- Holds twelve loose stator teeth in a circle until the housing grips them; one at each end of the stator. Datum: motor axis, y up, stator end face at z = 0.
- Each tooth has a Ø1 hole at radius 21.6, at angles 105° + 30°k.
- Coil supports fill the inside up to Ø41.8, but leave gaps about 3.7 wide at the seams between teeth.
- Housing bore outside: Ø45 at the front end, Ø46 at the rear. Its key, 1.5 wide, reaches in to radius 21.5 at −y, at the front end only.
- At the rear end another part begins 1.2 mm from the stator.
- Handling loads only; then potted, at about 130 °C.
- 20,000 a year.

Between Ø41.8 and Ø45 there is room only for a slim band, so the ring is Ø42 inside, Ø44.4 outside and 0.8 thick. That leaves 0.4 mm to the part behind the rear ring. PBT-GF30 moulds ring and pegs in one piece, though 0.8 mm is thin to fill.

Twelve hexagonal pegs, 1.09 across corners and 2 long, crush into the teeth's holes and need no glue. At −y a notch 1.7 wide clears the housing's key by 0.1 mm each side. It would cut the band nearly through, so a boss carries the section inward to radius 20.4, in the gap between two coil supports. Two flats at ±x keep the gate marks off the bore. The rear ring doesn't need the notch, but sharing it saves a second mould.

CAD program (build123d, mm):

```python
"""Retaining ring."""

import functools
from build123d import *

edge = 0.3
stator_key_w, stator_key_radius, stator_key_play = 1.5, 21.5, 0.1
teeth = 12
stator_d = 46
peg_radius, peg_d, peg_h, peg_fit = 21.6, 1, 2, 0.09
ring_d, ring_bore, ring_t, ring_boss = 44.4, 42, 0.8, (20.4, 2.8)
gate_flat = 21.8


def peg(hole):
    """Hexagonal, from z = 0 downward: its corners are crushed in a round hole of that size."""
    with BuildPart() as part:
        with BuildSketch():
            RegularPolygon((hole + peg_fit) / 2, 6)
        extrude(amount=-peg_h)
        chamfer(part.edges().group_by(Axis.Z)[0], edge / 2)
    return part.part


half_tooth = 180 / teeth
tooth_angles = [90 + half_tooth + 360 / teeth * k for k in range(teeth)]


def retaining_ring_face():
    """The notch at -y, in a boss between two coil supports, takes the housing's key. Two flats keep the gates off the housing's bore."""
    with BuildSketch() as shape:
        Circle(ring_d / 2)
        Rectangle(2 * gate_flat, stator_d, mode=Mode.INTERSECT)
        Circle(ring_bore / 2, mode=Mode.SUBTRACT)
        with Locations((0, -ring_boss[0])):
            Rectangle(ring_boss[1], 1, align=(Align.CENTER, Align.MAX))
        with Locations((0, stator_key_play - stator_key_radius)):
            Rectangle(stator_key_w + 2 * stator_key_play, 2, align=(Align.CENTER, Align.MAX), mode=Mode.SUBTRACT)
    return shape.sketch.face()


@functools.cache
def make_retaining_ring():
    with BuildPart() as part:
        extrude(retaining_ring_face(), ring_t)
        with PolarLocations(peg_radius, teeth, tooth_angles[0]):
            add(peg(peg_d))
    return part.part


result = make_retaining_ring()
```
